- Holds a welding torch on a robot's tool bracket, and lets it go for service.
- Datum: the torch axis; heights z along it from the robot's flange face.
- Torch body: Ø45, insulating laminate, plain from z = 25 to 99 but for two radial holes: one of 4 mm, 5.5 mm deep, at z = 78 toward the bracket, and one of 5 mm over the set screw named below.
- Bracket: flat face 33 mm from the torch axis, 28 mm wide, from z = 38 to 86. On its centre line it has 4 mm dowel holes at z = 51 and 78. M4 screws come through it 9 mm to either side, at z = 52 and 66.
- The torch must return to the same angle and height.
- A set screw inside the torch, at z = 69 and 50° round from the bracket, is turned with a key while the torch stays clamped.
- If the nozzle strikes the work, it can twist the torch about its own axis with up to 12 N m.
- Spatter and warmth; 1,500 a year.

A split ring grips a laminate body evenly, without denting it. I mill it from 6061-T6 flat bar: outline and bore come from one direction, and a die would gain little on so compact a block.

- It is 40 mm long, from z = 45 to 85, with an 8.5 mm wall round the Ø45 bore.
- A 2 mm slit and one M5 screw close it. The screw's lug stands 114° round from the bracket.
- A foot, 28 mm wide, meets the bracket's face with two dowels and four M4 threads.
- Friction alone would not bring the torch back to its place. The dowel hole at z = 78 therefore goes right through the wall, so that a long dowel enters the torch. At 12 N m it bears 12 / 0.0225 = 533 N, or 42 MPa in shear.
- A 5.5 mm radial hole at z = 69 leads the key to the set screw.

The part in CadQuery (millimetres):

```python
"""Torch clamp."""

import math
import cadquery as cq

PIN_PRESS = 0.03
TORCH_OFFSET = 64
TORCH_D = 45
BRACKET_T, BRACKET_SIDE = 28, [(-16, 38), (31, 38), (31, 86), (8, 86), (-16, 72)]
CLAMP_BOLTS = [(y, z) for y in (-9, 9) for z in (52, 66)]
MOUNT_PIN = 4
CLAMP_PINS = [(0, 51), (0, 78)]
BLOCK_SCREW_Z = 69
BLOCK_SCREW_ANGLE = 130
MOUNT_CHAMFER = 2
CLAMP_R, CLAMP_FROM, CLAMP_TO, CLAMP_LUG, SLIT_ANGLE, SLIT_W, PINCH_R = 31, 45, 85, 37, 66, 2, 29


def polar(radius, angle):
    return radius * math.cos(math.radians(angle)), radius * math.sin(math.radians(angle))


PITCH = {2.5: 0.45, 3: 0.5, 4: 0.7, 5: 0.8, 6: 1, 8: 1.25, 10: 1.5}
LEAD_IN = 0.4
CLEARANCE = {2.5: 2.9, 3: 3.4, 4: 4.5, 5: 5.5, 6: 6.6, 8: 9, 10: 11}


def tapped(plane, points, size, depth):
    """The metal that tapped holes take away below a plane."""
    r = size / 2
    core = r - PITCH[size] / 2
    tip = -depth - 4 * (r - core)
    tool = (
        cq.Workplane("XZ")
        .polyline([(0, 0), (r, 0), (r, -depth), (core, -depth), (core, tip), (0, tip - 0.6 * core)])
        .close()
        .revolve(360, (0, 0, 0), (0, 1, 0))
        .val()
    )
    return cq.Workplane(plane).pushPoints(points).eachpoint(lambda loc: tool.moved(loc), True)


BRACKET_TOP = BRACKET_SIDE[2][0]
FOOT = TORCH_OFFSET - BRACKET_TOP
HEIGHT = CLAMP_TO - CLAMP_FROM
PINCH_Z = (CLAMP_FROM + CLAMP_TO) / 2

# the clamp's own X lies in its slit
CLAMP_FOOT = cq.Plane(
    origin=(*polar(FOOT, 180 - SLIT_ANGLE), 0),
    xDir=(*polar(1, 270 - SLIT_ANGLE), 0),
    normal=(*polar(1, 180 - SLIT_ANGLE), 0),
)
PINCH = cq.Plane(origin=(PINCH_R, 0, PINCH_Z), xDir=(1, 0, 0), normal=(0, -1, 0))
KEY = cq.Plane(
    origin=(0, 0, BLOCK_SCREW_Z),
    xDir=(0, 0, 1),
    normal=(*polar(1, BLOCK_SCREW_ANGLE - SLIT_ANGLE), 0),
)

base = cq.Workplane("XY", origin=(0, 0, CLAMP_FROM))

# pinch lug
lug = (
    base.polyline([polar(CLAMP_R, -55), (CLAMP_LUG, -12), (CLAMP_LUG, 12), polar(CLAMP_R, 55)])
    .close()
    .extrude(HEIGHT, combine=False)
)

# foot
foot = (
    cq.Workplane("XY", origin=(0, 0, CLAMP_FROM))
    .moveTo(-FOOT / 2, 0)
    .rect(FOOT, BRACKET_T)
    .extrude(HEIGHT)
    .rotate((0, 0, 0), (0, 0, 1), -SLIT_ANGLE)
)

clamp = (
    cq.Workplane("XY", origin=(0, 0, CLAMP_FROM))
    .circle(CLAMP_R)
    .extrude(HEIGHT)
    .union(lug)
    .union(foot)
)
clamp = (
    clamp.edges("|Z")
    .filter(
        lambda e: e.Center().x < CLAMP_R / 2
        and math.isclose(math.hypot(e.Center().x, e.Center().y), CLAMP_R, abs_tol=0.01)
    )
    .fillet(5.5)
)
clamp = clamp.edges("|Z and >X").fillet(4)
clamp = clamp.faces("<Z or >Z").edges().chamfer(MOUNT_CHAMFER)

# torch seat
r = TORCH_D / 2
seat = (
    cq.Workplane("XZ")
    .polyline([
        (0, CLAMP_TO + 1),
        (r + LEAD_IN, CLAMP_TO + 1),
        (r + LEAD_IN, CLAMP_TO),
        (r, CLAMP_TO - LEAD_IN),
        (r, CLAMP_FROM - 1),
        (0, CLAMP_FROM - 1),
    ])
    .close()
    .revolve(360, (0, 0, 0), (0, 1, 0))
)
clamp = clamp.cut(seat)

# pinch screw head, pinch screw and pinch thread
clamp = (
    clamp.cut(cq.Workplane(PINCH).workplane(offset=9).circle(10 / 2).extrude(17))
    .cut(cq.Workplane(PINCH).circle(CLEARANCE[5] / 2).extrude(9))
    .cut(tapped(PINCH, [(0, 0)], 5, 13))
)

# dowels
for at, depth in zip(CLAMP_PINS, (5, 12)):
    clamp = clamp.cut(
        cq.Workplane(CLAMP_FOOT).pushPoints([at]).circle((MOUNT_PIN - PIN_PRESS) / 2).extrude(-depth)
    )

# bracket screws
clamp = clamp.cut(tapped(CLAMP_FOOT, CLAMP_BOLTS, 4, 8))

# key hole
clamp = clamp.cut(cq.Workplane(KEY).circle(CLEARANCE[5] / 2).extrude(CLAMP_R + 1))

# slit
clamp = clamp.cut(cq.Workplane("XY", origin=(PINCH_R, 0, PINCH_Z)).box(24, SLIT_W, 60))

result = clamp
```
